- Joins a 14 inch display to its tilt hinge and ends the tilt both ways. 300 a year, indoors.
- Datum: centre of the display's VESA 75 pattern (four M4 threads) on its flat back; y up, z away from the back.
- Hinge: axis at y = −19, z = 10. Its leaves lie against the frame, 6 mm from the axis, with 3.4 mm holes at y = −30, x = ±20 and ±28.
- Tilt: 12° to 27° from upright, top away from the user.
- The deck is 3 mm thick, its top 46.1 mm under the hinge axis. A 28 mm wide slot in it has edges 15.9 mm and 36.3 mm from the axis, toward the user. These are the stops.
- Load: 100 N toward the user, at y = 135. The hinge's friction holds only 1.5 N m.
- 15 mm is free under the deck.

The pull makes about 15.6 N m, ten times what the hinge holds. The frame therefore carries a tongue that reaches through the deck's slot and bears on its edges.

At 12° the edge pushes back with about 323 N, 23 mm below the frame's lower edge. The tongue is 24 × 4 mm, so its root sees 118 MPa. Stainless 304 takes that, holds the hinge's M3 threads in 4 mm, and has no coating to rub off at the slot. The tongue ends 63 mm under the hinge axis, so at 27° it still reaches 2.5 mm below the deck.

The part is flat, so the laser cuts it whole and only the hinge's threads follow. An 88 mm square leaves 6.5 mm from the VESA holes' centres to its edge. A 64 × 46 mm window saves about 90 g; two upright slots flank it.

CAD program (FreeCAD, mm):

```python
"""Screen frame."""

import FreeCAD as App
import Part
from FreeCAD import Vector

CLEAR = {3: 3.4, 4: 4.5, 5: 5.5, 6: 6.6}
PLATE_CORNER = 2
VESA, VESA_Z, FRAME_W, FRAME_T = 75, 67, 88, 4  # VESA 75, M4
FRAME_WINDOW, FRAME_WINDOW_Z, FRAME_SLOT, FRAME_SLOT_Z = (64, 46), 7, (4, 26), -4
HINGE_Z = 48
TONGUE_W = 24
TONGUE_DROP = 63
LEAF_SCREWS = (-28, -20, 20, 28)
LEAF_Z = -11


def both_sides(points):
    return [(side * x, y) for side in (-1, 1) for x, y in points]


def upright_edges(shape):
    return [e for e in shape.Edges if e.BoundBox.ZLength > FRAME_T / 2]


def rounded_plate(width, height, radius, y=0):
    plate = Part.makeBox(width, height, FRAME_T, Vector(-width / 2, y - height / 2, 0))
    return plate.makeFillet(radius, upright_edges(plate))


def upright_slot(x, y, width, length):
    r = width / 2
    top, bottom = y + length / 2 - r, y - length / 2 + r
    a, b = Vector(x + r, bottom, 0), Vector(x + r, top, 0)
    c, d = Vector(x - r, top, 0), Vector(x - r, bottom, 0)
    wire = Part.Wire([
        Part.LineSegment(a, b).toShape(),
        Part.Arc(b, Vector(x, top + r, 0), c).toShape(),
        Part.LineSegment(c, d).toShape(),
        Part.Arc(d, Vector(x, bottom - r, 0), a).toShape(),
    ])
    return Part.Face(wire).extrude(Vector(0, 0, FRAME_T))


def hole(x, y, radius):
    return Part.makeCylinder(radius, FRAME_T + 2, Vector(x, y, -1))


tongue_length = VESA_Z - HINGE_Z + TONGUE_DROP
frame = rounded_plate(FRAME_W, FRAME_W, (FRAME_W - VESA) / 2)
tongue = Part.makeBox(TONGUE_W, tongue_length, FRAME_T, Vector(-TONGUE_W / 2, -tongue_length, 0))
frame = frame.fuse(tongue).removeSplitter().Solids[0]
corners = [e for e in upright_edges(frame) if abs(e.CenterOfMass.x) < TONGUE_W]
frame = frame.makeFillet(PLATE_CORNER, corners)

cuts = [rounded_plate(*FRAME_WINDOW, 4, y=FRAME_WINDOW_Z)]
for x, y in both_sides([(VESA / 2, FRAME_SLOT_Z)]):
    cuts.append(upright_slot(x, y, *FRAME_SLOT))
for x, y in both_sides([(VESA / 2, -VESA / 2), (VESA / 2, VESA / 2)]):
    cuts.append(hole(x, y, CLEAR[4] / 2))
for x in LEAF_SCREWS:
    cuts.append(hole(x, HINGE_Z + LEAF_Z - VESA_Z, 3 / 2))  # M3

result = frame.cut(cuts)
Part.show(result)
```
